Cables cross a narrow slit between a fixed fabric band and a fixed steel strip while the foot of a measuring machine carries them along at 250 mm/s. They must touch neither edge. We need a guard for each side of the cables, 40 a year.

The foot has two upright plates in line, 10 mm thick, with a gap of 260 mm between them; the cables, up to 10 mm thick, rise in that gap. Each upright has a 5.5 mm hole 15 mm from the edge of the gap and 30 mm above the foot's floor. The room between floor and ceiling is 88 mm. Measured from the uprights' middle plane, the band's edge is 12 mm away on one side and the strip's 11 mm on the other. Both lie 72 to 80 mm above the floor. Dusty shop, no load but the cables' push.

Clearance sets the thickness. The uprights take 5 mm on each side of the middle plane; a 2 mm sheet brings that to 7, and leaves 5 mm to the band and 4 to the strip. A bent or ribbed guard would use that up.

So it is a flat blank of DC01 steel, laser-cut and powder-coated, 320 × 78 mm. It laps each upright by 30 mm, with a 5.5 mm hole in the middle of each lap's width, 22 mm above the lower edge. One M5 screw at each end then goes through guard, upright and opposite guard, and the uprights keep the two sheets 10 mm apart for the cables.

Its lower edge lies 8 mm above the floor and its upper edge 2 mm below the ceiling, so it covers the whole height at which band and strip pass. Corners are rounded by 5 mm. Both sides take the same piece.

The part in CadQuery (millimetres):

```python
"""Cable guard. From upright to upright, which are called cheeks here; y is up.
The origin is midway between the two screws, 30 above the foot's floor, in the middle of the sheet's thickness.
GUARD_Z and GUARD_SCREW_Z are heights in the machine, where the foot's floor lies at 632."""

import cadquery as cq

CLEAR = {3: 3.4, 4: 4.5, 5: 5.5, 6: 6.6, 8: 9, 10: 11, 12: 13.5}  # ISO 273, medium
CHEEK = (200, 10)
WIDE_FLANGE = (217, 340)
GUARD_LAP, GUARD_T, GUARD_Z, GUARD_SCREW_Z = 30, 2, (640, 718), 662  # on both sides of the cables, where they pass the band


def middle(span):
    return (span[0] + span[1]) / 2


def width(span):
    return span[1] - span[0]


def both(half):
    return (-half, half)


GUARD_HALF = WIDE_FLANGE[1] - 10 - CHEEK[0] + GUARD_LAP
GUARD_SCREWS_Y = both(GUARD_HALF - GUARD_LAP / 2)

guard = (
    cq.Workplane("XY", origin=(0, middle(GUARD_Z) - GUARD_SCREW_Z, 0))
    .box(2 * GUARD_HALF, width(GUARD_Z), GUARD_T)
    .edges("|Z")
    .fillet(5)
    .faces(">Z")
    .workplane(origin=(0, 0, 0))
    .pushPoints([(y, 0) for y in GUARD_SCREWS_Y])
    .hole(CLEAR[5])
)

result = guard
```
